When the robot's deck rises 50 mm, a gap opens to the lift inside. A fixed guard stands in it, and your part hangs from the deck round that guard, so that no finger gets in at any height. It is seen from all sides and gets knocked by hand, but carries no payload.

Origin: the guard's centre, at the lowered deck's underside; front is -y. The guard's outside is 584 wide and 720 long, and runs from 6 to 82 mm below the deck. At each corner a facet leaves the end at x = ±237, at 20° to it, with bends of 80 mm radius toward the end and 20 toward the side. A fixed ledge lies 82 below. The deck's edges are at x = ±300, y = -371 and +389.

M6 screws come down through the deck at x = ±270, y = -277, -142, 203 and 299. Users' M6 screws also come through at x = ±270, y = -162 and 175. A separate flat piece closes the front between x = ±208, with its outside at y = -365. 150 a year.

It must follow the guard closely, look clean and need no dies, so I use 1.2 mm DC01: laser-cut, bent, rolled at the soft corners and painted.

Its outside is 594 x 730, with the guard's facets, which leaves 3.8 mm between the walls and 4.9 at the tight bends, too little for a finger. Its steel ends 57 below the deck. Lowered, it stays 25 above the ledge, which a finger lying there needs (ISO 13854). At 69 it would stay only 13 above, 12 too little, and the edge would crush the finger. Raised by 50, the steel's edge is 7 below the origin and covers the guard by only 1. So a soft rubber strip, 1 mm thick and 24 wide, is glued inside after painting, right round skirt and front piece. Its lower half hangs below the steel as a lip, which bends aside for a finger, keeps the guard covered by 13 and clears it by 2.8. I ask the front piece's designer to end that steel 57 below the deck too.

A closed hoop couldn't come off the bending tools. So this is one strip of about 2.1 m round the rear and sides, ending at the front piece. The two are welded and ground before painting.

Flanges 40 wide along the sides take eight clinch nuts for the deck's screws, 27 in from the wall, and have 8 mm holes where the users' screws pass. A 16 mm flange stiffens the rear. At the corners there is none, so they can bend freely.

The model, in FreeCAD:

```python
"""Skirt, drawn where it sits on the robot, with z from the floor: the brief's origin is at (0, -15, 372) here."""

import FreeCAD as App
import Part
from FreeCAD import Vector
from math import cos, radians, tan

FRONT = Vector(0, -1, 0)
UP = Vector(0, 0, 1)
DOWN = Vector(0, 0, -1)
SIDES = (1, -1)
CLINCH = {4: (5.4, 7.9, 2), 5: (6.4, 8.7, 2), 6: (8.7, 11, 4)}  # self-clinching nuts: hole, body, height
HEIGHT = 378
SKIN = 1.2
UPPER_CORNER = (20, 80, 20)
SKIRT_PLAN, SKIRT_Y, SKIRT_Z, SKIRT_SEAM_X, SKIRT_FLANGE = (297, 365, 238, *UPPER_CORNER), -15, (315, 372), 208, (630, 40)  # lowered, it leaves a finger 25 over the ledge
SKIRT_HEM = 16
DECK_T = 6
DECK_SKIRT_SCREWS = [(270, -292), (270, -157), (270, 188), (270, 284)]
DECK_FIXTURES = [(170, -275), (270, -177), (270, 160), (170, 262)]  # tapped M6 for the user's fixtures
WIDE_HOLE = 8
SCREW_X = 170
DECK_Z = HEIGHT - DECK_T


def both(spots, z):
    """Spots given on the left side, on both sides."""
    return [Vector(s * x, y, z) for x, y in spots for s in SIDES]


def holes(spots, d, depth):
    """Cutters that go down from the spots."""
    return [Part.makeCylinder(d / 2, depth, spot, DOWN) for spot in spots]


def rounded(points, radii):
    """The edges of a line through points, with its inner corners rounded."""
    edges = []
    start = points[0]
    for before, corner, after, r in zip(points, points[1:], points[2:], radii):
        a = (corner - before).normalize()
        b = (after - corner).normalize()
        half_turn = a.getAngle(b) / 2
        setback = r * tan(half_turn)
        arc_start = corner - a * setback
        arc_middle = corner + (b - a).normalize() * (r / cos(half_turn) - r)
        arc_end = corner + b * setback
        edges.append(Part.LineSegment(start, arc_start).toShape())
        edges.append(Part.Arc(arc_start, arc_middle, arc_end).toShape())
        start = arc_end
    edges.append(Part.LineSegment(start, points[-1]).toShape())
    return edges


def bent(line, t, radii):
    """The section of a sheet that lies to the left of a line, which turns left at each corner; radii are the inside ones."""
    ways = [(b - a).normalize() for a, b in zip(line, line[1:])]
    lefts = [Vector(-w.y, w.x, 0) for w in ways]
    other = [p + (a + b) * (t / (1 + a.dot(b))) for p, a, b in zip(line, lefts[:1] + lefts, lefts + lefts[-1:])]
    edges = rounded(line, [r + t for r in radii])
    edges.append(Part.LineSegment(line[-1], other[-1]).toShape())
    edges += rounded(other[::-1], radii[::-1])
    edges.append(Part.LineSegment(other[0], line[0]).toShape())
    return Part.Face(Part.Wire(edges))


def flange(wall, corner, inward, along_wall, length, reach, t):
    """The wall with a square flange bent from its edge, with a relief at each end; corner is the middle of its outer corner."""
    place = App.Placement(corner, App.Rotation(inward, along_wall, inward.cross(along_wall), "XYZ")).toMatrix()
    relief_length = length + 2 * max(t, 1.5)
    relief = Part.makeBox(t + 0.2, 2.5 * t + 5, relief_length, Vector(-0.1, -5, -relief_length / 2))
    line = [Vector(x, y, -length / 2) for x, y in [(0, 2.5 * t), (0, 0), (reach, 0)]]
    sheet = bent(line, t, [t]).extrude(Vector(0, 0, length))
    return wall.cut(relief.transformed(place)).fuse(sheet.transformed(place)).removeSplitter()


def corner_of(plan):
    """The two mould points of a plan's faceted corner, and its two radii."""
    w, l, start, angle, soft, tight = plan
    return (start, l), (w, l - (w - start) * tan(radians(angle))), soft, tight


def make_skirt():
    """Rear and sides in one strip, which ends at the two seams in the front.
    The rubber lip that is glued inside, and hangs 12 below the steel, is a separate piece."""
    a, b, soft, tight = corner_of(SKIRT_PLAN)
    half = [(a[0], -a[1]), (b[0], -b[1]), b, a, (SKIRT_SEAM_X, a[1])]
    line = [Vector(s * x, SKIRT_Y - y, SKIRT_Z[0]) for s in SIDES for x, y in half[::-s]]
    section = bent(line, SKIN, [r - SKIN for r in (soft, tight, tight, soft)] * 2)
    skirt = section.extrude(UP * (SKIRT_Z[1] - SKIRT_Z[0] - 0.8))
    skirt = flange(skirt, Vector(0, SKIRT_Y + a[1], SKIRT_Z[1]), FRONT, DOWN, 2 * SKIRT_SEAM_X, SKIRT_HEM, SKIN)
    for s in SIDES:
        skirt = flange(skirt, Vector(s * b[0], SKIRT_Y, SKIRT_Z[1]), Vector(-s, 0, 0), DOWN, *SKIRT_FLANGE, SKIN)
    cutters = holes(both(DECK_SKIRT_SCREWS, DECK_Z), CLINCH[6][0], 5)
    cutters += holes(both([spot for spot in DECK_FIXTURES if spot[0] > SCREW_X], DECK_Z), WIDE_HOLE, 5)  # the fixtures' screws pass
    return skirt.cut(Part.makeCompound(cutters))


result = make_skirt()
Part.show(result)
```
